On top of a platform's control box is a six-sided opening, 140 mm across flats. Please design what closes it.

The flat around the opening measures 178 mm across flats, and beyond that the sheet slopes away. Six M4 threads lie on a 172 mm circle, one toward each corner. A circuit board sits about 20 mm below. Its status lights must be seen with the box shut, and its programming pins are reached by taking this piece off.

It carries no load beyond a hand leaning on it. There is mains voltage in the box, so the material must not feed a fire. Room temperature may swing by 30 °C. We build 50 boxes a year and won't pay for a mould.

The lights decide for a clear plastic, and the mains voltage for a flame-retardant one: tinted V0 polycarbonate, 4 mm thick. It also takes a leaning hand without cracking. At 50 a year it is routed from sheet.

At 176 mm across flats the lid stays on the flat of the box and laps the opening by 18 mm along its sides, and by 6 mm at the notch in front. Its corners are rounded to 28 mm, which still leaves over 8 mm of material outside the screws.

Polycarbonate grows about 0.36 mm across the screw circle in 30 °C, so the M4 screws have 5.5 mm holes and don't strain it.

A 2 mm bevel runs round the upper edge. The field over the opening is sunk 1 mm, which leaves 3 mm there. The notch in the front edge is 12 mm deep.

The part in CadQuery (millimetres):

```python
"""Lid. The controller board's lights show through it, and its programming pins lie under it."""

import math
import cadquery as cq

CLEAR = {3: 3.4, 4: 4.5, 5: 5.5, 6: 6.6, 8: 9}  # clearance holes
LID_AF, LID_CORNER, LID_T, LID_PCD, LID_BEVEL = 176, 28, 4, 172, 2
LID_NOTCH, LID_NOTCH_R, LID_NOTCH_BLEND = 12, 36, 8  # in its front edge
LID_PANEL, LID_PANEL_R, LID_SUNK = 140, 20, 1  # the field inside its rim


def hexagon(af, corner, thickness):
    return (
        cq.Workplane("XY")
        .polygon(6, af / math.cos(math.radians(30)))
        .extrude(thickness)
        .edges("|Z")
        .fillet(corner)
    )


notch = (
    cq.Workplane("XY")
    .center(0, LID_NOTCH - LID_NOTCH_R - LID_AF / 2)
    .circle(LID_NOTCH_R)
    .extrude(LID_T)
)
panel = hexagon(LID_PANEL, LID_PANEL_R, LID_SUNK).translate((0, 0, LID_T - LID_SUNK))

lid = hexagon(LID_AF, LID_CORNER, LID_T).cut(notch)
lid = lid.edges("|Z").edges("<Y").sort(lambda e: e.Center().x)[1:3].fillet(LID_NOTCH_BLEND)
lid = lid.faces(">Z").edges().chamfer(LID_BEVEL)
lid = (
    lid.cut(panel)
    .copyWorkplane(cq.Workplane("XY", origin=(0, 0, LID_T)))
    .polarArray(LID_PCD / 2, 0, 360, 6)
    .hole(CLEAR[5])
)

result = lid
```
